Behind the brush roller of a robot vacuum, a ramp leads dirt up into the suction duct, but it ends above the floor. Design the piece that closes this gap, so that the roller can sweep dirt onto the ramp.

Datum: the ramp's lower edge.
- The edge is 8.5 mm above the floor. The ramp rises rearward at 61°, is 119 mm wide and 2.8 mm thick, and may be recessed to hold the piece.
- The roller is 104 mm long. Its axis is 19 mm ahead of the edge and 11.5 mm above it, and its bristles reach a radius of 21.5 mm.

The robot runs at 0.3 m/s over hard floors and short carpet, also in reverse, and crosses 8 mm sills going forward. The floor may be damp. One per robot, 30,000 a year.

The bristles pass the ramp's face with only 0.7 mm to spare, right at its lower edge. So the piece must lie flush, and has to be thin enough to sink into a 2.8 mm ramp. I use 1 mm EPDM sheet, which stands damp, bends over sills, and bends either way on carpet.

It is a plain rectangle, so a steel-rule die cuts it from sheet. It is 104 mm long, as long as the roller, and 18.7 mm wide. Of that, 9 mm is glued into the ramp and 9.7 mm hangs free.

The free part drops 9.7 × sin 61° = 8.5 mm, so its upper face just meets the floor. Its back edge is 0.5 mm lower and is pressed up by the floor, which keeps the gap shut. Bending it that far takes only a few tenths of a newton.

Going forward, though, the lip leans into the travel. Where friction exceeds cot 61° = 0.55, as rubber's can on a dry hard floor, the floor catches its edge and folds it back. A caught edge is held, so this can take as much as buckles a strip clamped at one end and pinned at the other: with E = 5 MPa and I = 104 × 1³ / 12 = 8.7 mm⁴, π² × 5 × 8.7 / (0.7 × 9.7)² = 9.3 N along the lip, of which about 9.3 × cos 61° = 4.5 N holds the robot back. The wheels pull 7 N, so it gets past, but with a jerk. Once folded, the lip slides with its end free, at about π² × 5 × 8.7 / (4 × 9.7²) = 1.1 N, which hardly brakes the robot. The folded lip still presses on the floor, as it is longer than the gap is high, but its lowest part then slopes backward and may let some grit slip under.

CAD program (FreeCAD, mm):

```python
"""Scraper. A rubber lip that carries the ramp on down to the floor.

Drawn flat: y runs up the ramp from its lower edge, and the face at z = 1 lies flush with the ramp's face.
"""

import FreeCAD as App
import Part
from FreeCAD import Vector

SCRAPER_L, SCRAPER_T, SCRAPER_LIP, SCRAPER_SEAT = 104, 1, 9.7, 9  # measured along the ramp, below and above its edge

scraper = Part.makeBox(SCRAPER_L, SCRAPER_LIP + SCRAPER_SEAT, SCRAPER_T, Vector(-SCRAPER_L / 2, -SCRAPER_LIP, 0))

result = scraper
Part.show(result)
```
